This is the half of a joystick's hand grip that faces the other stick; a thumb plunger works inside. Take x forward and z up from where the stick's axis meets the plate below, and y outward from the seam. The plunger, 12 × 7 mm (x −4 to 8), slides down 13 mm; a tab behind it, with its underside at z 66.9, must then land on a stop, with up to 33 N shared by both halves. Its return spring, 7.5 mm across, stands at x 5, z 24. A rack that hangs from the plunger beside the spring, with its back at x 0.2, turns a cord drum about x −9, z 32; its case seats at y 10.1 and has a 9 mm peg, through which a tool must reach. The other half has pegs for 2.6 mm holes at (−17, 13), (7, 14) and (−13, 59). Two screws at x −11.5 and 6.5, in bosses 5.6 mm across, draw a flange onto the grip's floor; the drum's cord runs down between them. A separate top, through which the plunger passes, hooks into the grip's sides and back. Two clips snap across the seam, at the back from z 61 to 66.5 and at the front from z 71 to 77. A child's hand holds it. 50,000 a year.

Everything inside has to be laid in from the seam, so I make the grip as two ABS mouldings and draw every rib and boss square to that seam. The skin is 2 mm thick, but 3.1 mm under the raised panel on its lower front, which narrows upward, its rear edge running from x −6 at the foot to x 11.5 at z 46; that panel sets the cooling time. It is fullest about 30 to 40 mm up, where the palm sits, and has a shallow scoop for the fingers.

The stop follows from the stroke: 66.9 − 13 puts its top at 53.9 mm. It is a 1.3 mm rib cut out round the plunger, so it guides as well, and a gusset beneath takes the thumb's push. A second rib, at 24 mm, seats the spring and stands 0.25 mm behind the rack, which keeps the teeth in mesh.

Round the drum's axis a 12 mm boss gives the case its seat at 10.1 mm. The 9 mm hole through it flares outward, so the tool finds its way in. Three sockets take the pegs, and a slot in the floor clears both screws' bosses and the cord.

CAD program (CadQuery, mm):

```python
"""Right inner shell."""

import math
import cadquery as cq

WALL = 1.8
LEAST_DRAFT = 0.6
BOSS_D = 4.6
PEG_D = 2.6
SPRING_D = 7.5
GRIP_ROWS = [(-3, -15.5, 13.6, 10), (8, -23, 13.6, 12.3), (19, -27.4, 13.6, 14), (30, -29.3, 13.5, 15), (41, -29.2, 13.2, 15),
             (52, -27, 14.3, 14.2), (63, -22.2, 18.3, 12.8), (74, -14.5, 22.8, 11), (85, -5, 26.5, 9)]  # height, back, front, half width
GRIP_WALL, GRIP_TOP, NOSE_FROM, NOSE = 2, 72, 10, (20.5, 83.3)
GRIP_PEGS = ((-17, 13), (7, 14), (-13, 59))
GRIP_SCREWS = (-11.5, 6.5)
INSERT = [(18.8, 5, 4), (8, 7.6, 20), (-12.5, 7.4, 6.5)]
SIDE_TAB, REAR_TAB = [(12, 69), (16, 73.3), (16, 75.2), (12, 70.9)], (67.9, 69.4)
BACK_CLIP, BACK_STALK = [(-30, 61), (-13, 61), (-14.5, 66.5), (-30, 66.5)], (-20.4, -14.6, 64.5, 66.5)  # outline; skin, catch, bottom and top of the legs
NOSE_CLIP, NOSE_STALK = [(30, 71), (18.8, 71), (17.8, 77), (30, 77)], (21.7, 15.6, 71, 72.6)
CLIP_HALF, CLIP_SEAT = 2, 0.7
STROKE = 13
STEM_BACK = -4
STEM_FRONT = 8
STEM_HALF = 3.5
STEM_STOP = GRIP_TOP - 0.3 - WALL
SHELF, SPRING_X, RACK_BACK, STOP_T = 24, 5, 0.2, 3
DRUM_AT = (-9, 32)
CASE_FACE = 10.1
WINDOW_D = 9
BASE = cq.Location()
FRONT = cq.Location(cq.Plane.named("XZ"))  # sketch in x, z; height along -y


def sin(angle):
    return math.sin(math.radians(angle))


def cos(angle):
    return math.cos(math.radians(angle))


def tan(angle):
    return math.tan(math.radians(angle))


def grown(corners, by):
    """Corners (x, y) or (x, y, radius) of a closed line, set out by some distance, as (x, y, radius)."""
    spots = [cq.Vector(c[0], c[1]) for c in corners]
    hand = math.copysign(1, sum(a.cross(b).z for a, b in zip(spots, spots[1:] + spots[:1])))
    out = []
    for k, spot in enumerate(spots):
        come, go = (spot - spots[k - 1]).normalized(), (spots[(k + 1) % len(spots)] - spot).normalized()
        bend = math.atan2(come.cross(go).z, come.dot(go))
        moved = spot - cq.Vector(-come.y - go.y, come.x + go.x) * (hand * by / (1 + come.dot(go)))
        radius = max(corners[k][2] + by * hand * math.copysign(1, bend), 0.15) if len(corners[k]) > 2 and corners[k][2] else 0
        out.append((moved.x, moved.y, radius))
    return out


def outline(corners, inset=0.0):
    """A closed line through corners (x, y) or (x, y, radius), set in by inset."""
    corners = grown(corners, -inset)
    spots = [cq.Vector(x, y) for x, y, _ in corners]
    turns = []
    for k, spot in enumerate(spots):
        come, go = (spot - spots[k - 1]).normalized(), (spots[(k + 1) % len(spots)] - spot).normalized()
        bend = math.atan2(come.cross(go).z, come.dot(go))
        radius = corners[k][2]
        lead = radius * math.tan(abs(bend) / 2)
        crown = spot + (go - come).normalized() * (radius / math.cos(bend / 2) - radius) if radius else None
        turns.append((spot - come * lead, crown, spot + go * lead))
    edges = []
    for (start, crown, end), after in zip(turns, turns[1:] + turns[:1]):
        if crown is not None:
            edges.append(cq.Edge.makeThreePointArc(start, crown, end))
        edges.append(cq.Edge.makeLine(end, after[0]))
    return cq.Wire.assembleEdges(edges)


def rect(x0, x1, y0, y1, radius=0):
    return [(x0, y0, radius), (x1, y0, radius), (x1, y1, radius), (x0, y1, radius)]


def both_sides(corners):
    """Corners on the +y side, followed by their mirror images."""
    return corners + [(c[0], -c[1], *c[2:]) for c in corners[::-1] if c[1]]


def strip(spots, width):
    """The outline of a band along a line through spots."""
    line = [cq.Vector(*s) for s in spots]
    ways = [(b - a).normalized() for a, b in zip(line, line[1:])]
    out = [cq.Vector(-a.y - b.y, a.x + b.x) * (width / 2 / (1 + a.dot(b))) for a, b in zip(ways[:1] + ways, ways + ways[-1:])]
    return [((p + o).x, (p + o).y) for p, o in zip(line, out)] + [((p - o).x, (p - o).y) for p, o in zip(line[::-1], out[::-1])]


def tiers(corners, levels, on=BASE):
    """A solid through one outline at several (height, inset)."""
    return cq.Solid.makeLoft([outline(corners, inset).moved(on * cq.Location((0, 0, z))) for z, inset in levels], True)


def prism(corners, z0, z1, draft, on=BASE):
    """An outline drawn from z0 to z1, narrowing by the draft."""
    return tiers(corners, [(z0, 0), (z1, abs(z1 - z0) * tan(draft))], on)


def lathe(profile, at=(0, 0), on=BASE):
    """A profile of (radius, height) turned about the plane's normal."""
    turned = cq.Workplane("XZ").polyline(profile).close().revolve(360, (0, 0), (0, 1))
    return turned.val().moved(on * cq.Location((at[0], at[1], 0)))


def cone(d, z0, z1, draft, at=(0, 0), on=BASE):
    """A round of diameter d at z0, narrowing by the draft toward z1."""
    return lathe([(0, z0), (d / 2, z0), (d / 2 - abs(z1 - z0) * tan(draft), z1), (0, z1)], at, on)


def grip(inset):
    """The skin of a handle on its -y side, set in by inset. It runs a little past the seam."""
    past, rows = 1.5 + inset / 4, []
    for k, (z, back, front, half) in enumerate(GRIP_ROWS):
        below, above = GRIP_ROWS[max(k - 1, 0)], GRIP_ROWS[min(k + 1, len(GRIP_ROWS) - 1)]
        back, front = (x + way * inset * math.hypot(1, (above[i] - below[i]) / (above[0] - below[0])) for x, way, i in ((back, 1, 1), (front, -1, 2)))
        spots = [cq.Vector((back + front) / 2 + (front - back) / 2 * math.copysign(abs(cos(a)) ** 0.88, cos(a)), past - (half - inset + past) * abs(sin(a)) ** 0.88, z) for a in (0, 20, 42, 66, 90, 114, 138, 160, 180)]
        skin = cq.Edge.makeSpline(spots, tangents=[cq.Vector(-0.2, -6, 0), cq.Vector(-0.2, 6, 0)], parameters=[float(i) for i in range(9)], scale=False)
        rows.append(cq.Wire.assembleEdges([skin, cq.Edge.makeLine(spots[-1], spots[0])]))
    return cq.Solid.makeLoft(rows)


def relief(corners, depth):
    """What a recess of this outline takes from a handle's skin."""
    return prism(corners, -0.5, 20, -LEAST_DRAFT, FRONT).cut(grip(depth))


GRIP_PROFILE = [(-40, 0), (40, 0), (40, 66), (*NOSE, 2.6), (NOSE_FROM, GRIP_TOP, 6), (-40, GRIP_TOP)]


def insert_opening():
    """The opening in the top of a handle."""
    return tiers(both_sides(INSERT), [(GRIP_TOP - 3, -0.15), (GRIP_TOP + 15, -0.15)])


def handle_shell():
    """The -y half of a handle. The half with the window has sockets, the other has pegs."""
    profile = GRIP_PROFILE
    shield = [(-6, -1), (20, -1), (20, 45.5), (11.5, 46, 1.5)]
    fall = 18 * tan(LEAST_DRAFT)
    stop = STEM_STOP - STOP_T - STROKE

    def rib(corners, y=0.1):
        return prism(corners, y, 17, -LEAST_DRAFT, FRONT)

    def stud(d, at, y=0.0):
        return cone(d, y, 17, -LEAST_DRAFT, at, FRONT)

    inside = [rib(rect(-8.5, 10.5, stop - 1.3, stop)).cut(prism(rect(STEM_BACK - 0.25, STEM_FRONT + 0.25, 40, 60), -1, STEM_HALF + 0.15, LEAST_DRAFT, FRONT)),  # guide and stop of the stem
              rib(rect(STEM_BACK - 2.8, STEM_BACK - 1.4, stop - 9, stop - 1), 0.3),  # gusset under the stop
              rib([(RACK_BACK + 0.25, SHELF - 1.4), (14, SHELF - 1.4), (14, SHELF + 1.6), (RACK_BACK + 1.4, SHELF + 1.6), (RACK_BACK + 0.25, SHELF + 0.4)]).cut(cone(SPRING_D + 0.4, SHELF, SHELF + 3, 0, (SPRING_X, 0))),  # spring seat, which also backs the rack
              *[rib(rect(*sorted((catch, 1.5 * skin)), z0, z1), CLIP_HALF) for skin, catch, z0, z1 in (BACK_STALK, NOSE_STALK)],
              *[stud(BOSS_D + 0.2, at) for at in GRIP_PEGS],
              stud(WINDOW_D + 3, DRUM_AT, CASE_FACE)]
    room = grip(GRIP_WALL).intersect(tiers(profile, [(-0.6, GRIP_WALL), (17.4, GRIP_WALL + fall)], FRONT)).cut(*inside)

    half = (
        cq.Workplane(obj=grip(0))
        .union(grip(-1.1).intersect(prism(shield, -0.5, 20, LEAST_DRAFT, FRONT)))
        .intersect(tiers(profile, [(0, 0), (18, fall)], FRONT))
        .cut(room)
        .cut(relief([(3, 44, 2), (10, 47.5), (25, 47.5), (25, 69.5), (18.5, 69.5)], 0.6))  # finger scoop
        .cut(relief(strip([(-12, 64.5), (-6.5, 64.5), (-4.5, 61), (-5, 49), (-13, 43), (-19.5, 28), (-27, 11)], 0.9), 0.35))
    )
    for z, x in ((9, 3), (18, 5.5), (27, 8.5)):
        half = half.cut(relief(strip([(x, z - 1), (x + 2, z), (18, z)], 0.9), -0.7))
    for clip, (skin, catch, z0, z1) in ((BACK_CLIP, BACK_STALK), (NOSE_CLIP, NOSE_STALK)):
        half = half.cut(relief(grown(clip, 0.1), CLIP_SEAT + 0.1))
        half = half.cut(prism(rect(*sorted((catch / 1.1, skin * 1.1)), z0 - 0.1, z1 + 0.1), -1, CLIP_HALF + 0.05, 0, FRONT))
    half = (
        half.cut(insert_opening())
        .cut(prism(grown(SIDE_TAB, 0.1), 4, 14, -LEAST_DRAFT, FRONT))
        .cut(prism(rect(-22, -13, REAR_TAB[0] - 0.1, REAR_TAB[1] + 0.1), -1, 3.1, LEAST_DRAFT, FRONT))
        .cut(prism(rect(GRIP_SCREWS[0] - 3, GRIP_SCREWS[1] + 3, -3, 3, 2.9), -1, GRIP_WALL + 0.5, 0))
    )
    x, z = DRUM_AT
    half = half.cut(relief([(x - 3, z + 2, 1), (x - 2, z + 10, 5), (x + 7, z + 14, 2), (x + 7.5, z + 8, 2), (x + 3, z + 2, 1)], 0.5))
    half = half.cut(lathe([(0, 9), (WINDOW_D / 2, 9), (WINDOW_D / 2, CASE_FACE + 2.8), (7.5, 17), (0, 17)], DRUM_AT, FRONT))
    for at in GRIP_PEGS:
        half = half.cut(lathe([(0, -1), (PEG_D / 2, -1), (PEG_D / 2, 2.6), (1, 7), (0, 7)], at, FRONT))
    return half


result = handle_shell().mirror("XZ")
```
